- Lies between a drone's motor and the end of its arm. It offers a footing for a light propeller guard that may be added later, and shows which way the rotor turns.
- One design must serve both clockwise and anticlockwise rotors.
- Datum: motor axis, x outward along the arm.
- Motor above: 28 mm across, four M3 threads on a 19 mm circle at 45° to the arm. Its shaft end hangs 2.5 mm below the base, with a 7 mm clip on it.
- Cooling openings in the motor's base lie 7.5 to 11.9 mm from the axis on the y line; those in the arm lie 9.5 to 16.5 mm out on the same line.
- The arm's pad has a radius of 19 mm.
- Thrust through the joint: 10.4 N. Dry outdoor use, 48 a year.

Thrust only passes through this plate as clamping between motor and arm, so a flat piece of printed PA12 is enough. Its thickness comes from the shaft: 3 mm hides the 2.5 mm stub. The 9 mm bore clears the clip by 1 mm all round.

Two 5 mm holes, 10.7 mm from the axis, join the motor's cooling openings to those of the arm.

The disc has a radius of 22 mm, so a rim shows beyond the motor. An arrow is cut right through that rim. The outline and holes are symmetrical about the arm's line, so turning the plate over reverses the arrow and changes nothing else. That gives one piece for both senses.

The horns reach 37 mm from the axis at 62° to each side. Their roots have 8 mm fillets, where a knock on a guard would bend them most.

The model, in FreeCAD:

```python
"""Guard plate."""

import math
import FreeCAD as App
import Part
from FreeCAD import Vector

CLEAR_M3 = 3.4
SHAFT_ROOM = 9
GUARD_R, GUARD_T, HORN_L, HORN_ANGLE = 22, 3, 37, 62
ARROW_X, ARROW = 18, ((-4, 0.6), (0.5, 0.6), (0.5, 1.8), (4, 0.2))  # shows the rotor's sense; the plate is turned over for a clockwise one
MOTOR_PCD = 19
BASE_WINDOW_R = 9.7


def both(points):
    """Points to one side of the x axis, and their mirror images, as one closed run."""
    return [*points, *((x, -y) for x, y in reversed(points))]


def pair(hole):
    return [(hole[0], side * hole[1]) for side in (1, -1)]


def turned(point, angle):
    c, s = math.cos(math.radians(angle)), math.sin(math.radians(angle))
    return (point[0] * c - point[1] * s, point[0] * s + point[1] * c, *point[2:])


def prism(points):
    corners = [Vector(x, y, 0) for x, y in points]
    return Part.Face(Part.makePolygon(corners + corners[:1])).extrude(Vector(0, 0, GUARD_T))


def upright_edges(shape, wanted):
    """Edges through the plate's thickness whose distance from the z axis is wanted."""
    return [
        e for e in shape.Edges
        if abs(e.CenterOfMass.z - GUARD_T / 2) < 0.01
        and wanted(math.hypot(e.CenterOfMass.x, e.CenterOfMass.y))
    ]


MOTOR_HOLES = [turned((MOTOR_PCD / 2, 0), 45 + 90 * k) for k in range(4)]

# the disc's seam is turned to lie inside a horn
disc = Part.makeCylinder(GUARD_R, GUARD_T).rotated(Vector(0, 0, 0), Vector(0, 0, 1), HORN_ANGLE)
horns = [
    prism([turned(p, side * HORN_ANGLE) for p in both(((15, -9), (HORN_L, -2.4)))])
    for side in (1, -1)
]
guard = disc.multiFuse(horns).removeSplitter()
guard = guard.makeFillet(8, upright_edges(guard, lambda r: abs(r - GUARD_R) < 0.01))
guard = guard.makeFillet(1, upright_edges(guard, lambda r: r > HORN_L - 1))

cuts = [Part.makeCylinder(SHAFT_ROOM / 2, GUARD_T)]
for x, y in MOTOR_HOLES:
    cuts.append(Part.makeCylinder(CLEAR_M3 / 2, GUARD_T, Vector(x, y, 0)))
for x, y in pair((0, BASE_WINDOW_R + 1)):
    cuts.append(Part.makeCylinder(2.5, GUARD_T, Vector(x, y, 0)))
arrow = prism([turned(p, 90) for p in reversed(both(ARROW))])
cuts.append(arrow.translated(Vector(ARROW_X, 0, 0)))

result = guard.cut(cuts)
Part.show(result)
```
